When a pipette has dispensed, the thumb should feel a clear stop, then be able to push 3 mm further to blow out the last drop. This part is that stop. Heights are from the shoulder in the chassis that it rests against from below.

- **Chassis:** the chamber under the shoulder is 8.66 mm wide at the top and 9 mm at the bottom. The opening through the shoulder is 7 mm.
- **Plunger:** a 2.5 mm rod with a 4.7 mm collar, which comes down through the opening and lands on this part.
- **Return spring:** 3.4 mm outside. It stands round the rod and must reach the collar.
- **Blow-out spring:** 8.2 mm outside and 6.4 mm inside. It pushes this part up with 9.9 N from a plug whose top is at -16 mm.

The extra travel must end firmly on the plug, under a 40 N ram. Steam reaches it at 121 °C. Quantity: 10,000 a year.

A flanged sleeve does all three jobs: it catches the collar, seats the spring and ends the blow-out.

The plug is 16 mm below the shoulder and the travel is 3 mm, so the part is 13 mm long. Its end then lands on the plug, and the spring never has to act as the stop.

The flange is 8.3 mm across and 1.2 mm thick. It slides in the chamber and overlaps the 7 mm opening by 0.65 mm all round, which holds it against the shoulder. Below it, a 6 mm sleeve keeps the 6.4 mm spring centred.

The 3.8 mm bore lets the return spring through and still leaves a ring under the 4.7 mm collar. A 40 N ram on those 6.0 mm² gives 6.7 MPa. In the sleeve's 16.9 mm² it is 2.4 MPa.

Stainless 303 takes the repeated knocks and the steam, and it machines freely. The part is round throughout, so it is turned from bar. The stop face is cut in a second chucking.

The model, in build123d:

```python
"""Lower stop."""

from build123d import *

BLOW_OUT = 3
PLUG_TOP = 14.5
STOP_Z, STOP_D, STOP_T, STOP_BORE, PILOT_D = 30.5, 8.3, 1.2, 3.8, 6
PILOT_L = STOP_Z - STOP_T - PLUG_TOP - BLOW_OUT


def turned(*points, mode=Mode.ADD):
    """Revolves an outline of (radius, height) about z."""
    with BuildSketch(Plane.XZ) as outline:
        Polygon(*points, align=None)
    return revolve(outline.sketch, Axis.Z, mode=mode)


with BuildPart() as p:
    turned((0, 0), (STOP_D / 2, 0), (STOP_D / 2, -STOP_T), (PILOT_D / 2, -STOP_T), (PILOT_D / 2, -STOP_T - PILOT_L), (0, -STOP_T - PILOT_L))
    Hole(STOP_BORE / 2)

result = p.part
```
